One turn of a crank must move a small rotary table by 10 degrees. The steel worm is settled: module 1, single start, right-handed, 20 degree pressure angle, 13.5 mm pitch diameter. Its axis crosses 25.75 mm from the table's, and turning its eccentric sleeve a little sets the mesh. You design the wheel.

It sits on the table's spindle, on a 17.04 mm seat with a 3 mm Woodruff key that stands 1.2 mm proud. Take the worm's axis as height zero. The table's drum ends 8.3 mm above it, and the wheel should seat there. A fixed 33 mm boss ends 4 mm below it. The gear room is 52.8 mm across at the worm's height.

The table is turned against 1.5 N m at most; a separate lock takes heavier cuts. The room is greased and closed. Our hobber feeds only along the blank's axis. Plan for 1,000 a year.

Ten degrees a turn with a single start means 36 teeth, an 18 mm pitch radius. Worm and wheel radii add up to 24.75 mm, so a profile shift of +1 fills the 25.75 mm centre distance. The tips are then 40 mm across.

I use brass, which runs well on a steel worm. The blank is turned, bored, broached for the key and hobbed straight through at the worm's 4.2 degree lead angle. Without a throat, the new teeth touch the worm at a spot. The pair must be run in, and it will wear faster than a throated one.

The teeth are 7 mm wide, centred on the worm, which leaves 0.5 mm above the boss. A 30 mm hub carries on up to the drum, 11.8 mm in all. It is smaller than the teeth's root, so the hob runs out freely. The 17 mm bore is a press fit on the seat, and the keyway is 1.4 mm deep.

The model, in build123d:

```python
"""Worm wheel. z = 0 is the teeth's lower face, 3.5 below the worm's axis, and the hub points up to the drum.

WORM_Z and BODY_TOP are heights above the product's sole; WHEEL_LOW is measured from BODY_TOP.
"""

from math import acos, atan, cos, degrees, dist, pi, radians, sin, tan
from build123d import *

EDGE = 0.5
BODY_TOP = 41
MODULE, TEETH, SHIFT, PRESSURE, BACKLASH = 1, 36, 1, 20, 0.04
WORM_PD = 13.5
WHEEL_R, LEAD = MODULE * TEETH / 2, pi * MODULE
LEAD_ANGLE = degrees(atan(MODULE / WORM_PD))
WORM_Z = 27
WHEEL_TIP, WHEEL_ROOT = WHEEL_R + (SHIFT + 1) * MODULE, WHEEL_R + (SHIFT - 1.25) * MODULE
WHEEL_W, WHEEL_BORE, WHEEL_HUB_D = 7, 17, 30
KEY_W = 3
KEY_IN_HUB = 1.4
DRUM_H = 5.7
WHEEL_LOW = WORM_Z - WHEEL_W / 2 - BODY_TOP
WHEEL_L = -DRUM_H - WHEEL_LOW


def polar(r, angle):
    return r * cos(radians(angle)), r * sin(radians(angle))


def profile(*corners):
    """A turned outline from corners (r, z) or (r, z, chamfer)."""
    points = []
    for k, (r, z, *size) in enumerate(corners):
        for other in (corners[k - 1], corners[k + 1]) if size else ():
            share = size[0] / dist((r, z), other[:2])
            points.append((r + (other[0] - r) * share, z + (other[1] - z) * share))
        if not size:
            points.append((r, z))
    return points


def rod(d, low, top, edge=EDGE):
    return profile((0, low), (d / 2, low, edge), (d / 2, top, edge), (0, top))


def turned(outline, bore=0):
    """The outline revolved about z; a bore goes through and is chamfered at both mouths."""
    low, top = outline[0][1], outline[-1][1]
    if bore:
        outline = outline[1:-1] + [(bore / 2 + 0.4, top), (bore / 2, top - 0.4), (bore / 2, low + 0.4), (bore / 2 + 0.4, low)]
    with BuildPart() as blank:
        with BuildSketch(Plane.XZ):
            Polygon(*outline, align=None)
        revolve(axis=Axis.Z)
    return blank.part


def flank(r):
    """Half the angle of a wheel tooth at that radius."""
    pressure, here = radians(PRESSURE), acos(WHEEL_R * cos(radians(PRESSURE)) / r)
    thickness = LEAD / 2 + 2 * SHIFT * MODULE * tan(pressure) - BACKLASH
    return degrees(thickness / 2 / WHEEL_R + tan(pressure) - pressure - tan(here) + here)


# Hobbed straight through at the worm's lead angle, without a throat, and run in on its worm before the mesh is set
twist = degrees(WHEEL_W * tan(radians(LEAD_ANGLE)) / WHEEL_R)
with BuildSketch() as teeth:
    with BuildLine():
        for k in range(TEETH):
            at = 360 * k / TEETH - twist / 2
            up, down = ([polar(r, at + side * flank(r)) for r in (WHEEL_ROOT, WHEEL_TIP - MODULE, WHEEL_TIP)] for side in (-1, 1))
            ThreePointArc(*up)
            Line(up[-1], down[-1])
            ThreePointArc(*down)
            Line(down[0], polar(WHEEL_ROOT, at + 360 / TEETH - flank(WHEEL_ROOT)))
    make_face()
with BuildPart() as wheel:
    add(Solid.extrude_linear_with_rotation(teeth.face(), (0, 0, 0), (0, 0, WHEEL_W), twist))
    add(turned(rod(WHEEL_HUB_D, WHEEL_W / 2, WHEEL_L)))
    with Locations((0, 0, WHEEL_L)):
        CounterSinkHole(WHEEL_BORE / 2, WHEEL_BORE / 2 + EDGE, counter_sink_angle=90)
    Box(WHEEL_BORE / 2 + KEY_IN_HUB, KEY_W, WHEEL_L, align=(Align.MIN, Align.CENTER, Align.MIN), mode=Mode.SUBTRACT)

result = wheel.part
```
